An electric cylinder needs a plate that joins its barrel to the motor end. Datum: the leg's axis and the plate's motor-side face, z upward to the barrel.

- Motor plate: 100 mm square, 0.3 mm below the datum.
- Bearing housing: a collar, 67 mm across and 5 mm thick, rests on the motor plate. Above it, a 63.9 mm body passes on into the barrel. The collar must be clamped between the two plates.
- Tie rods: four M6 ends on an 84 mm square rise through the motor plate and reach z = 12 mm.
- Barrel: 75 mm square, M6 threads on a 56.5 mm square; its end is at most 20 mm above the datum.
- Load: 8 kN either way, and 22 kN briefly at the end stop.
- The barrel's fasteners are hidden once the motor plate is on, yet mustn't work loose.
- 360 a year.

Everything here meets on parallel faces, so one milled block of 6061-T6 will do, 100 mm square and 16 mm thick.

A 64 mm bore centres the housing. Below it a recess, 67.4 mm across and 4.7 mm deep, takes the 5 mm collar. The collar so stands 0.3 mm proud, and the tie rods clamp it instead of closing the plates on each other. The bores and holes are cut from the motor side in one setting, which keeps them in line.

The tie rods screw into M6 threads, engaged over about 12 mm, or two diameters. At 22 kN each carries at most 5.5 kN.

The barrel's screws sit in 7 mm deep counterbores. Four M4 cross holes from the sides, 11 mm up, let set screws press on their shanks, so they are locked from outside.

The model, in FreeCAD:

```python
"""Barrel plate."""

import FreeCAD as App
import Part
from FreeCAD import Vector

CLEAR = {3: 3.4, 4: 4.5, 5: 5.5, 6: 6.6, 8: 9}
CAGE_W = 100
CAGE_CHAMFER = 5
TIE_SQUARE = 84
BARREL_PLATE_T = 16
COLLAR_PROUD = 0.3  # the two plates stand this far apart, more than their tolerances, so that the tie rods clamp the housing's collar
BARREL_SQUARE = 56.5
REGISTER_D = 64
HOUSING_COLLAR = 67
HOUSING_COLLAR_T = 5
LOCK_AT = 11  # set screws in the barrel plate


def corners_of(length):
    return [(x * length / 2, y * length / 2) for x, y in ((1, 1), (-1, 1), (-1, -1), (1, -1))]


TIE_HOLES = corners_of(TIE_SQUARE)
BARREL_HOLES = corners_of(BARREL_SQUARE)


def chamfered_square(width, corner):
    a = width / 2
    b = a - corner
    points = [(a, -b), (a, b), (b, a), (-b, a), (-a, b), (-a, -b), (-b, -a), (b, -a), (a, -b)]
    return Part.Face(Part.makePolygon([Vector(x, y, 0) for x, y in points]))


BARREL_SCREW_SEAT = 7
COUNTERBORE = 11
COLLAR_RECESS = (HOUSING_COLLAR + 0.4, HOUSING_COLLAR_T - COLLAR_PROUD)
LOCK_DEPTH = (CAGE_W - BARREL_SQUARE) / 2


def through_hole(d, x, y):
    return Part.makeCylinder(d / 2, BARREL_PLATE_T + 2, Vector(x, y, -1))


def counterbore(d, depth, x, y):
    return Part.makeCylinder(d / 2, depth + 1, Vector(x, y, -1))


plate = chamfered_square(CAGE_W, CAGE_CHAMFER).extrude(Vector(0, 0, BARREL_PLATE_T))

cutters = [through_hole(REGISTER_D, 0, 0), counterbore(COLLAR_RECESS[0], COLLAR_RECESS[1], 0, 0)]
for x, y in BARREL_HOLES:
    cutters.append(through_hole(CLEAR[6], x, y))
    cutters.append(counterbore(COUNTERBORE, BARREL_SCREW_SEAT, x, y))
for x, y in TIE_HOLES:
    cutters.append(through_hole(6, x, y))

# set screws that lock the barrel's screws
lock_hole = Part.makeCylinder(4 / 2, LOCK_DEPTH + 1, Vector(CAGE_W / 2 + 1, -BARREL_SQUARE / 2, LOCK_AT), Vector(-1, 0, 0))
for k in range(4):
    cutters.append(lock_hole.rotated(Vector(0, 0, 0), Vector(0, 0, 1), 90 * k))

for cutter in cutters:
    plate = plate.cut(cutter)

result = plate.removeSplitter()
Part.show(result)
```
